- Carries a 10 g solar panel in front of a toy robot and hides its plugs. Nothing else is put on it.
- Datum: centre of the underside; x across, y rearward, z up.
- Two forearms, 2.5 mm thick, stand under it at x = ±22.55. Each has a tab 9 mm long and 2.5 mm high at y = 0, and a step at y = 20.1 behind the tray.
- The panel is 53 × 51 mm. It sits on two foam pads, 12 × 36 × 1 mm, centred at x = ±20 and sticky on both faces.
- Two mated plug pairs, 2.5 mm square and 28 mm long, must lie lengthwise below the pads, within their reach, from y = −6 to 22. Leads loop ahead of them to y = −10.
- A finger must reach the plugs from below.
- Keep it light, as it overhangs the front wheel.
- Dry use; 20,000 a year.

The pads leave only 1 mm under the panel, so 2.5 mm plugs can't lie on top of the tray. They can lie in its thickness. A 2.5 mm plywood sheet with a bay cut through it puts their tops level with the pads' undersides.

The bay is 35 mm wide and 31 mm deep, open to the rear. Each pad overhangs its edge by 3.5 mm, so a plug pair pushed up from below sticks to the pad. The cut-out also takes nearly 2 g off the overhang.

The outline is 53.5 × 40 mm, about as wide as the panel. It ends 0.1 mm ahead of the arms' steps. Two slots, 8.9 × 2.4 mm, press over the arm tabs. They leave 3 mm of wood outside and almost 4 mm toward the bay, enough for a 10 g panel.

Laser cutting makes bay and slots in one pass.

The model, in build123d:

```python
"""Tray."""

from build123d import *

T = 2.5  # sheet: set to each batch as measured, so that the slots follow it
GRIP = 0.1  # a slot is this much smaller than its tab
TAB = 9  # length of the arms' tabs
DECK_HALF = 21.3
TRAY_W = 53.5
TRAY_L = 40
TRAY_BAY_W, TRAY_BAY_L, TRAY_BAY_R = 35, 31, 2  # open to the rear: a finger reaches the plugs in it from below

with BuildPart() as tray:
    with BuildSketch():
        Rectangle(TRAY_W, TRAY_L)
        with Locations((0, TRAY_L / 2)):
            RectangleRounded(TRAY_BAY_W, 2 * TRAY_BAY_L, TRAY_BAY_R, mode=Mode.SUBTRACT)
        with GridLocations(2 * DECK_HALF + T, 0, 2, 1):
            Rectangle(T - GRIP, TAB - GRIP, mode=Mode.SUBTRACT)
    extrude(amount=T)

result = tray.part
```
